Design the body of an oil-filled chain drive for the auger of an underwater desilting crawler; 60 a year. Datum: the auger's axis, on the mounting face; "back" runs along the line to the motor's axis, and "up" and "down" are square to it.

- Chain: 08B, with 15 teeth on the auger and 12 on the motor, which lies behind it. Chain plane 25 mm out. A shoe 23.6 mm wide presses on the upper run, halfway along, and must be adjustable from outside.
- Motor, from the inner side: an 81.95 mm spigot, 9 mm long, and four M6 rods at ±38 mm. The motor's sprocket carries a 47 mm bearing, which goes into this spigot from the chain's side, through your body.
- Auger bearing housing, same side: a 51.95 mm spigot, 9 mm long, and four M5 screws on a 66 mm circle. Your body keeps its 42 mm bearing from sliding out.
- Mounting: three M6 screws from the inner side, at 112 and 72 mm back, 54 up, and at 73 back, 41 down.

The auger takes up to 50 N m. Water outside reaches 3 bar. Everything, lid included, stays within 50 mm of the mounting face.

The shaft centres decide how the chain runs, so both seats must come from one set-up. I mill the case from a block of 316; 60 a year don't repay a casting pattern. At 142.7 mm centres, 12 and 15 teeth need 35.99 pitches, so a chain of 36 closes.

The body is 38 mm deep with a 14 mm floor. That leaves 24 mm for the shoe, guided between floor and lid. An M8 hole through the top takes its screw, and an M10 × 1 hole at the back end is for oil.

The seats are 82 and 52 mm, each 9.2 mm deep. Behind the smaller one the passage narrows to 36 mm, which traps the bearing's outer ring.

At 50 N m the chain pulls 50/0.0305 = 1.6 kN, light for this section. The wall is 13 mm thick round the nose because it must hold an O-ring groove of 2.7 × 1.5 mm and, outside that, twelve M4 lid screws.

The part in CadQuery (millimetres):

```python
"""Chain case. It carries the cutter motor and the driven bearing, and is filled with oil.

It is drawn from the auger's axis on the mounting face, with the motor at -x, the top at -y and the lid at +z.
"""

import math
import cadquery as cq

PITCH = {3: 0.5, 4: 0.7, 5: 0.8, 6: 1, 8: 1.25, 10: 1.5, 12: 1.5, 16: 1.5}  # M12 and M16 are gland threads
TIE_RODS = [(x, y) for x in (-38, 38) for y in (-38, 38)]
BEARING_PCD = 66
CHAIN_PITCH = 12.7
CHAIN_TEETH = (12, 15)
CHAIN_R = [CHAIN_PITCH / 2 / math.sin(math.pi / teeth) for teeth in CHAIN_TEETH]
CHAIN_SPAN = 142.7
CHAIN_CASE, CHAIN_FLOOR, CHAIN_CASE_TOP, CHAIN_CASE_NOSE, CHAIN_CASE_TAIL = 38, 14, 62, 53.5, 47.5
CHAIN_ROOM = (-CHAIN_SPAN, 0, CHAIN_R[0] + 10), (-CHAIN_SPAN / 2, -22, 26), (0, 0, CHAIN_R[1] + 10)
CHAIN_SEATS, CHAIN_PASSES, CHAIN_SEAT_DEEP = (82, 52), (48, 36), 9.2  # at the motor and at the auger
CHAIN_GROOVE = (2.7, 1.5)
CHAIN_GROOVE_OFF = 3.35
CHAIN_SCREW_OFF = 8.6
CHAIN_SCREWS = 12
CHAIN_MOUNTS = [(-112, -54), (-72, -54), (-73, 41)]
CUTTER_THREAD, BEARING_THREAD, MOUNT_THREAD, CHAIN_LID_THREAD = 9.5, 7, 9, 8.5


def sink(places, *wall):
    """A hole at each place, going down its z: wall is (diameter, depth) from the mouth on."""
    points = [(0, 0), *((d / 2, -depth) for d, depth in wall)] + [(0, -wall[-1][1])] * bool(wall[-1][0])
    hole = cq.Workplane("XZ").polyline(points).close().revolve(360, (0, 0), (0, 1)).val()
    return cq.Compound.makeCompound([hole.moved(place) for place in places])


def drilled(places, d, depth):
    return sink(places, (d, 0), (d, depth))


def tapped(places, m, depth, runout=3):
    """A blind thread; the tap drill goes some pitches deeper."""
    core, floor = round(m - PITCH[m] + 0.01, 1), depth + runout * PITCH[m]
    return sink(places, (m, 0), (m, depth), (core, depth), (core, floor), (0, floor + 0.3 * core))


def top(points, z):
    return [cq.Location((x, y, z)) for x, y in points]


def under(points, z=0):
    return [cq.Location((x, y, z), (1, 0, 0), 180) for x, y in points]


def circle_of(pcd, count=4, start=0, centre=(0, 0)):
    turns = [math.radians(start + 360 * k / count) for k in range(count)]
    return [(centre[0] + pcd / 2 * math.cos(a), centre[1] + pcd / 2 * math.sin(a)) for a in turns]


def at(point, z_dir, x_dir=(1, 0, 0)):
    return cq.Location(cq.Plane(point, x_dir, z_dir))


def aft(x, y=0, z=0):
    return at((x, y, z), (-1, 0, 0), (0, -1, 0))


def wrap(*wheels, grow=0):
    """The taut line round wheels (x, y, r), given anticlockwise; it starts where it comes onto the first."""
    wheels = [(cq.Vector(x, y), r + grow) for x, y, r in wheels]
    after = wheels[1:] + wheels[:1]
    leave = [math.atan2((b - a).y, (b - a).x) - math.acos((ra - rb) / (b - a).Length) for (a, ra), (b, rb) in zip(wheels, after)]
    rim = lambda wheel, angle: wheel[0] + cq.Vector(math.cos(angle), math.sin(angle)) * wheel[1]
    edges = []
    for wheel, following, on, off in zip(wheels, after, leave[-1:] + leave, leave):
        edges.append(cq.Edge.makeThreePointArc(rim(wheel, on), rim(wheel, on + (off - on) % math.tau / 2), rim(wheel, off)))
        edges.append(cq.Edge.makeLine(rim(wheel, off), rim(following, off)))
    return cq.Wire.assembleEdges(edges)


def links(line, count):
    """Evenly spaced points along a taut line."""
    return [line.positionAt(k / count).toTuple()[:2] for k in range(count)]


CHAIN_AXES = (-CHAIN_SPAN, 0), (0, 0)
CHAIN_RODS = [(x - CHAIN_SPAN, y) for x, y in TIE_RODS]
CHAIN_LID_SCREWS = links(wrap(*CHAIN_ROOM, grow=CHAIN_SCREW_OFF), CHAIN_SCREWS)
SHOE_Z = (CHAIN_FLOOR + CHAIN_CASE) / 2
TENSIONER, FILLER = at((-CHAIN_SPAN / 2, -CHAIN_CASE_TOP, SHOE_Z), (0, -1, 0)), aft(-CHAIN_SPAN - CHAIN_CASE_TAIL, 0, SHOE_Z - 4)


def chain_outline():
    corner, crown = CHAIN_CASE_TAIL - 8, 9 - CHAIN_CASE_TOP
    return wrap((-CHAIN_SPAN - corner, corner, 8), (-CHAIN_SPAN - corner, -corner, 8), (CHAIN_MOUNTS[0][0], crown, 9), (-40, crown, 9), (0, 0, CHAIN_CASE_NOSE))


wide, deep = CHAIN_GROOVE
room = (
    cq.Workplane("XY")
    .add(wrap(*CHAIN_ROOM))
    .toPending()
    .extrude(CHAIN_CASE - CHAIN_FLOOR)
    .translate((0, 0, CHAIN_FLOOR))
)
groove = (
    cq.Workplane("XY")
    .add(wrap(*CHAIN_ROOM, grow=CHAIN_GROOVE_OFF + wide / 2))
    .add(wrap(*CHAIN_ROOM, grow=CHAIN_GROOVE_OFF - wide / 2))
    .toPending()
    .extrude(deep)
    .translate((0, 0, CHAIN_CASE - deep))
)
case = cq.Workplane("XY").add(chain_outline()).toPending().extrude(CHAIN_CASE).cut(room).cut(groove)
for axis, seat, passage in zip(CHAIN_AXES, CHAIN_SEATS, CHAIN_PASSES):
    case = case.cut(
        sink(under([axis]), (seat + 1, 0), (seat, 0.5), (seat, CHAIN_SEAT_DEEP), (passage, CHAIN_SEAT_DEEP), (passage, CHAIN_FLOOR))
    )
case = (
    case.cut(tapped(under(CHAIN_RODS), 6, CUTTER_THREAD, 2))
    .cut(tapped(under(circle_of(BEARING_PCD, 4, 45)), 5, BEARING_THREAD, 2))
    .cut(tapped(under(CHAIN_MOUNTS), 6, MOUNT_THREAD, 2))
    .cut(tapped(top(CHAIN_LID_SCREWS, CHAIN_CASE), 4, CHAIN_LID_THREAD))
    .cut(drilled([TENSIONER], 8, 16))
    .cut(drilled([FILLER], 10, 16))
)

result = case
```
